- Body of a small inkjet coder. Origin: middle of its lower end; x right, y back, z up.
- Cartridge, changed from the front: 19.1 thick about x −12.8, y −31 to 27, z 10 to 88, upper corners R5. Snout 17 × 28 about y 8, down to z −0.7, bevelled 3 at both ends to a tip 22 long. Pins push it forward, 16 N.
- Contact board: rear face y 32.6; screws x −16, z 14.5/54.5.
- Main board: underside x 4.9; screws (y, z) −24/22, 22.5/22, ±27/106.
- Ribbon from board to board: 25.5 wide, middle at z 45.5, passes behind the contact board.
- Latch: 9 × 21.5 about y −35.7, z 28.25; slides in x.
- Cover: joint x 10.5, 86 × 132, R6; screws y ±37, z 5/127.
- Screen: back x 19.3, 67.2 × 105.5; needs backing.
- Rocker: left, y 0, z 116; cut-out 19.4 × 13, panel 2.
- Sockets: top x 13, y −20/14; rear x 10, z 22.
- Nose plate screws (x, y): −22.5/−23, 4/±23.
- Mount: rear M4, x −16/3, z 64/81; 9.5 N.
- 150 yearly.

The hard part is the cartridge: it enters from the front, yet its snout must end 10.7 mm below the floor of its bay. I cut a 30° ramp into a solid floor. The snout rides down it, then runs 5 mm level, square onto the pins. Floor and ramp are relieved in the middle, so the nozzles touch nothing. The bay is 90 high, which gives the cartridge room to enter raised, and 0.25 mm wider than it on each side. A rib under the roof holds it down.

Ramp, bay, latch guide and side openings would need several slides in a mould. At 150 a year I print the case from PA12 powder.

Walls are 2.5 mm, thinned to 2 round the switch for its clips. Bosses carry the boards at their given planes, and four more at the back take M4 inserts for the mount. Six ribs reach up behind the screen's rim and take a finger's push. A lip 2 mm high locates the cover.

The part in CadQuery (millimetres):

```python
"""Printer case. Holds the cartridge bay and the boards. It is printed in nylon at this number a year."""

import math
import cadquery as cq

PILOT = {2.2: 1.7, 2.9: 2.3}
LEAD_IN = 0.5
PRINTER_W, PRINTER_D, PRINTER_H, PRINTER_R, PRINTER_WALL, SEAM_X = 52, 86, 132, 6, 2.5, 10.5
TOP_SEAM_X, GROOVE, PANEL_X, PANEL_TOP, PANEL_CORNER = -13, 0.8, (-22, 22), 124, 3
LEFT, RIGHT, FRONT, BACK = -PRINTER_W / 2, PRINTER_W / 2, -PRINTER_D / 2, PRINTER_D / 2
LIP_T = 1
LIP_H = 2
BAY_X0, BAY_X1, BAY_Z0, BAY_Z1, BAY_WALL = -22.6, -3, 10, 100, 2
BAY_X = (BAY_X0 + BAY_X1) / 2
CASE_SCREWS = [(y, z) for y in (-37, 37) for z in (5, PRINTER_H - 5)]
CASE_SCREW_SEAT = SEAM_X - 4
INSERTS = [(x, z) for x in (-16, 3) for z in (64, 81)]
SCREEN_L = 105.5
SCREEN_W = 67.2
SCREEN_T = 4.2
SCREEN_BACK = RIGHT - PRINTER_WALL - SCREEN_T
PROP_T, PROP_LAP, PROPS_Y, PROPS_Z = 3, 2, (-19, 19), (72.5, 116)  # six ribs of the case back the screen's rim
CARTRIDGE_Y0 = -31
CARTRIDGE_Y1 = 27
CARTRIDGE_TOP = 88
SNOUT_T, SNOUT_L, SNOUT_TIP, NOZZLE_Y, NOZZLE_L = 17, 28, -0.7, 8, 22
SNOUT_PLAY = 0.25
RAMP_ANGLE, RAMP_LEVEL, RAMP_RELIEF_W, RAMP_RELIEF = 30, 5, 11, 0.8  # the snout's edges ride down a ramp, and the last 5 run level onto the pins
RAMP_RISE = BAY_Z0 - SNOUT_TIP
RAMP_RUN = RAMP_RISE / math.tan(math.radians(RAMP_ANGLE))
KEY_W, KEY_Y = 6, CARTRIDGE_Y1 - 8  # a rib under the roof follows the ramp
CONTACT_Y = 31
CONTACT_Z = 34.5
CONTACT_HOLES = [(3.2, -20), (3.2, 20)]
RIBBON_Z, RIBBON_W = 45.5, 25.5  # both sockets of the 50-way ribbon lie at this height
LATCH_T = 9
LATCH_H = 21.5
LATCH_Z = 28.25
LATCH_Y = CARTRIDGE_Y0 - 0.2 - LATCH_T / 2
LATCH_PLAY = 0.3
NOSE_SCREWS = [(-22.5, -23), (4, -23), (4, 23)]
BOARD_T = 1.6
MAIN_X = 4.9  # underside of the main board, whose own x and y are the printer's y and z
MAIN_HOLES = [(-24, 22), (22.5, 22), (-27, 106), (27, 106)]
POWER_Y, SENSOR_Y, USB_Z, PORT_H = -20, 14, 22, 6.5
PORT_X = MAIN_X + BOARD_T + PORT_H
SWITCH_AT, SWITCH_CUT = (0, 116), (19.4, 13)  # for a 21 x 15 snap-in rocker
SWITCH_PANEL, SWITCH_LAND = 2, 2  # the wall is this thin, this far round the cut-out, for the rocker's clips


def block(x0, x1, y0, y1, z0, z1):
    """A box between limits."""
    return cq.Workplane(origin=(x0, y0, z0)).box(x1 - x0, y1 - y0, z1 - z0, centered=False)


def rod(d, at, way, length):
    """A round bar from a point along a direction."""
    return cq.Workplane(cq.Plane(origin=at, normal=way)).circle(d / 2).extrude(length)


def printer_slice(x0, x1, inset=0):
    """The printer's outline, less an inset, between two planes square to x."""
    body = block(x0, x1, FRONT + inset, BACK - inset, inset, PRINTER_H - inset)
    return body.edges("|X").fillet(PRINTER_R - inset)


def printer_ports():
    """Openings that case and bezel share: power jack, DE-9 socket and USB-A socket."""
    top, board = PRINTER_H - PRINTER_WALL, MAIN_X + BOARD_T
    return [block(PORT_X - 4, PORT_X + 4, POWER_Y - 4, POWER_Y + 4, top - 1, PRINTER_H + 1),
            block(PORT_X - 5.5, PORT_X + 5.5, SENSOR_Y - 16, SENSOR_Y + 16, top - 1, PRINTER_H + 1),
            block(board - 1, board + 8, BACK - PRINTER_WALL - 1, BACK + 1, USB_Z - 8, USB_Z + 8)]


def panel_lines():
    """The fine grooves along the top and the foot of the front, across case and bezel."""
    left, right = PANEL_X
    top = (
        cq.Workplane("XZ", origin=(0, FRONT, 0))
        .polyline([(left, PANEL_TOP), (right - PANEL_CORNER, PANEL_TOP), (right, PANEL_TOP - PANEL_CORNER), (right, PANEL_TOP - PANEL_CORNER + 1.4 * GROOVE),
                   (right - PANEL_CORNER + 0.4 * GROOVE, PANEL_TOP + GROOVE), (left, PANEL_TOP + GROOVE)])
        .close()
        .extrude(-GROOVE / 2)
    )
    return top.union(block(left, right, FRONT, FRONT + GROOVE / 2, PRINTER_R, PRINTER_R + GROOVE))


def snout_way():
    """The room of the cartridge's snout: ramp, level run and well. Floor and ramp are relieved under the nozzles, so that only the snout's edges touch."""
    foot, back = NOZZLE_Y - NOZZLE_L / 2 - RAMP_LEVEL, NOZZLE_Y + SNOUT_L / 2 + SNOUT_PLAY
    way = (
        cq.Workplane("YZ", origin=(BAY_X, 0, 0))
        .polyline([(foot, SNOUT_TIP), (back, SNOUT_TIP), (back, BAY_Z0), (foot - RAMP_RUN, BAY_Z0)])
        .close()
        .extrude(SNOUT_T / 2 + SNOUT_PLAY, both=True)
    )
    relief = (
        cq.Workplane("YZ", origin=(BAY_X, 0, 0))
        .polyline([(foot, SNOUT_TIP - RAMP_RELIEF), (foot, BAY_Z0), (FRONT, BAY_Z0), (FRONT, BAY_Z0 - RAMP_RELIEF), (foot - RAMP_RUN, BAY_Z0 - RAMP_RELIEF)])
        .close()
        .extrude(RAMP_RELIEF_W / 2, both=True)
    )
    return way.union(relief)


def screen_props():
    """Ribs from the case's walls to the back of the glass."""
    inner, root = BACK - PRINTER_WALL, BAY_X1 + BAY_WALL
    walls = [((0, side * inner, z), (0, -side, 0), inner - SCREEN_W / 2) for side in (-1, 1) for z in PROPS_Z]
    walls += [((0, y, PRINTER_WALL), (0, 0, 1), (PRINTER_H - SCREEN_L) / 2 - PRINTER_WALL) for y in PROPS_Y]
    props = cq.Workplane()
    for spot, inward, gap in walls:
        props = props.union(
            cq.Workplane(cq.Plane(spot, (1, 0, 0), cq.Vector(1, 0, 0).cross(cq.Vector(inward))))
            .polyline([(root, 0), (SEAM_X, 0), (SCREEN_BACK, gap - PROP_LAP), (SCREEN_BACK, gap + PROP_LAP), (root, gap + PROP_LAP)])
            .close()
            .extrude(PROP_T / 2, both=True)
        )
    return props


outer, room = printer_slice(LEFT, SEAM_X), printer_slice(LEFT + PRINTER_WALL, RIGHT, PRINTER_WALL)
lip = printer_slice(SEAM_X, SEAM_X + LIP_H, PRINTER_WALL - LIP_T)
wall, part, inner = LEFT + PRINTER_WALL, BAY_X1 + BAY_WALL, BACK - PRINTER_WALL
guide_y, guide_z = LATCH_Y + LATCH_T / 2 + LATCH_PLAY, LATCH_H / 2 + LATCH_PLAY
way, props, lines, seat = snout_way(), screen_props(), panel_lines(), CONTACT_Y + BOARD_T

case = outer.faces("<X").edges().fillet(1)
case = case.faces(">X").edges().chamfer(0.4)
case = case.union(lip).cut(room)

# cartridge bay, on a solid floor for the snout's way
case = case.union(block(wall, part, -inner, inner, PRINTER_WALL, BAY_Z1 + BAY_WALL))
for y, z in CASE_SCREWS:
    case = case.union(rod(8.6, (wall, y, z), (1, 0, 0), SEAM_X - wall))
case = case.cut(block(BAY_X0, BAY_X1, FRONT, inner, BAY_Z0, BAY_Z1))
mouth = (  # lead-in of the mouth
    cq.Workplane("ZX", origin=(BAY_X, FRONT, (BAY_Z0 + BAY_Z1) / 2))
    .rect(BAY_Z1 - BAY_Z0 + 2 * LEAD_IN, BAY_X1 - BAY_X0 + 2 * LEAD_IN)
    .extrude(LEAD_IN, taper=45)
)
case = case.cut(mouth)
low = CARTRIDGE_TOP + 0.3
key = (  # it holds the cartridge down, and stops one that is the wrong way round
    cq.Workplane("YZ", origin=(BAY_X, 0, 0))
    .polyline([(KEY_Y, low), (inner, low), (inner, BAY_Z1), (KEY_Y - (BAY_Z1 - low) * RAMP_RUN / RAMP_RISE, BAY_Z1)])
    .close()
    .extrude(KEY_W / 2, both=True)
)
case = case.union(key)
case = case.union(block(BAY_X0, BAY_X1, CARTRIDGE_Y1 + 0.2, inner, 76, 79))  # the cartridge's back rests on this rib
case = case.cut(block(BAY_X1, part, seat, inner, RIBBON_Z - RIBBON_W / 2 - 0.75, RIBBON_Z + RIBBON_W / 2 + 0.75))  # way for the ribbon

# the latch's guide
case = case.union(block(part, SEAM_X, -inner, guide_y + 1.5, LATCH_Z - guide_z - 1.5, LATCH_Z + guide_z + 1.5))
case = case.cut(block(BAY_X1, SEAM_X, -inner, guide_y, LATCH_Z - guide_z, LATCH_Z + guide_z))

# ribs and bosses
case = case.union(props)
for x, z in CONTACT_HOLES:
    case = case.union(rod(6, (BAY_X - x, seat, CONTACT_Z + z), (0, 1, 0), inner - seat))
    case = case.union(block(BAY_X - x - 1.5, BAY_X - x + 1.5, seat, inner, *sorted((CONTACT_Z, CONTACT_Z + z))))
    case = case.cut(rod(PILOT[2.2], (BAY_X - x, seat, CONTACT_Z + z), (0, 1, 0), 6))
for y, z in MAIN_HOLES:
    foot = part if z < BAY_Z1 else wall
    case = case.union(rod(6, (foot, y, z), (1, 0, 0), MAIN_X - foot))
    case = case.cut(rod(PILOT[2.2], (MAIN_X, y, z), (-1, 0, 0), 6))
for x, z in INSERTS:
    case = case.union(rod(10, (x, inner, z), (0, -1, 0), 7))
    case = case.cut(rod(5, (x, BACK, z), (0, -1, 0), 8))
for x, y in NOSE_SCREWS:
    case = case.union(rod(6, (x, y, PRINTER_WALL), (0, 0, 1), BAY_Z0 - BAY_WALL - PRINTER_WALL))
    case = case.cut(rod(PILOT[2.2], (x, y, 0), (0, 0, 1), 6.5))
for y, z in CASE_SCREWS:
    case = case.cut(rod(3.3, (LEFT, y, z), (1, 0, 0), SEAM_X - LEFT))
    case = case.cut(rod(6.2, (LEFT, y, z), (1, 0, 0), CASE_SCREW_SEAT - LEFT))

# rocker switch
case = case.cut(cq.Workplane("YZ", origin=(LEFT, *SWITCH_AT)).rect(*SWITCH_CUT).extrude(PRINTER_WALL))
pocket = (  # its clips spring out in this pocket
    cq.Workplane("YZ", origin=(LEFT + SWITCH_PANEL, *SWITCH_AT))
    .rect(*(side + 2 * SWITCH_LAND for side in SWITCH_CUT))
    .extrude(PRINTER_WALL - SWITCH_PANEL)
    .edges("|X")
    .fillet(1)
)
case = case.cut(pocket)
for opening in [way, *printer_ports()]:
    case = case.cut(opening)

# the seam across the top, and the lines of the front
top_seam = (
    printer_slice(TOP_SEAM_X, TOP_SEAM_X + GROOVE)
    .cut(printer_slice(LEFT, RIGHT, GROOVE / 2))
    .cut(block(LEFT, RIGHT, FRONT, BACK, 0, PRINTER_H - PRINTER_R))
)
case = case.cut(top_seam).cut(lines)

result = case
```
